This part closes the top of a floor-standing laboratory incubator and ties its side panels together. Measure from the top of the cabinet's front face, at mid-width.

- Side panels: inner faces 368.5 mm to each side, tops level with the datum.
- Front: 1.5 mm sheet. Its joining lips, 303.5 to 306.5 mm to each side, run back to 12 mm and right up to the top.
- Back: the side panels' flanges reach in to 338 mm from the middle; their outer face is 632 mm back.
- Rear cover: flat, with 4.2 mm tapping screws at -173, 0 and 173 mm, 14 mm down.

Keep clear of the door hinge behind the front sheet, from 26 mm down, the bulkhead that enters from behind, from 27 mm down, and the side insulation, which reaches 362.5 mm out. A 35 mm insulation slab is bonded underneath. No load on top is specified. We need 1,500 a year.

The roof has to fit between finished panels and give each of them an edge to join. I cut and fold it from 1.5 mm galvanised sheet, weld it in and powder-coat it with the housing.

It is 737 mm wide, the distance between the side panels, with a 24 mm rim on all four sides. That depth stays 2 mm above the hinge and 3 mm above the bulkhead's path. The side rims stand 4.5 mm outside the insulation.

Two slots, 6 mm wide, let the front lips pass with 1.5 mm to spare on each side. They go through the top as well, because the lips reach its full height.

At the back the corners are cut away, so the 675 mm rim sits between the side flanges and flush with them, and the cover lies flat. Its three 3.2 mm holes take the cover's tapping screws. The rims stop short of the corners, so they don't collide when folded.

CAD program (CadQuery, mm):

```python
"""Roof, drawn upside down: its top face is z = 0 and the rims point to +z. The cabinet's front face is y = 0, and +y runs to the back."""

import cadquery as cq

W, H, D = 740, 1070, 632
ZC = 626  # middle of the chamber
T = 1.5
SEAM_X, LIP, RIM = 305, 12, 24  # front frame's half width, its welding lips, the roof's rims
REAR_X = 338
PILOT = 3.2
COVER_XS = (-346, -173, 0, 173, 346)
COVER_TOP = 430


def folded(size, t, width, height):
    """A channel bent from sheet: its section lies in y and z, its width along x."""
    outside = (
        cq.Workplane("XY")
        .box(width, size, height, centered=(True, True, False))
        .edges("|X and <Z")
        .fillet(2 * t)
    )
    inside = (
        cq.Workplane("XY", origin=(0, 0, t))
        .box(width + 2, size - 2 * t, height, centered=(True, True, False))
        .edges("|X and <Z")
        .fillet(t)
    )
    return outside.cut(inside)


def tray(w, d, t, height):
    """A plate on z = 0 with a flange on each side, by its outside sizes; the corners stay open."""
    inset = 2 * t + 0.3
    front_rear = folded(d, t, w - 2 * inset, height)
    sides = folded(w, t, d - 2 * inset, height).rotate((0, 0, 0), (0, 0, 1), 90)
    return front_rear.union(sides)


# The roof lies between the sides; its rear flange is flush with the sides' flanges.
roof = tray(W - 2 * T, D - T, T, RIM).translate((0, (D + T) / 2, 0))

seams = (
    cq.Workplane("XY")
    .pushPoints([(-SEAM_X, 0), (SEAM_X, 0)])
    .box(6, LIP + 1, 50, centered=(True, False, False))
)

rear_x = REAR_X - 0.5
rear_corners = (
    cq.Workplane("XY")
    .pushPoints([(s * (W + rear_x) / 2, D - 4 * T) for s in (1, -1)])
    .box(W - rear_x, 4 * T, 50, centered=(True, False, False))
)

pilots = (
    cq.Workplane("XZ", origin=(0, D, 0))
    .pushPoints([(x, H - ZC - COVER_TOP) for x in COVER_XS[1:-1]])
    .circle(PILOT / 2)
    .extrude(3, both=True)
)

result = roof.cut(seams).cut(rear_corners).cut(pilots)
```
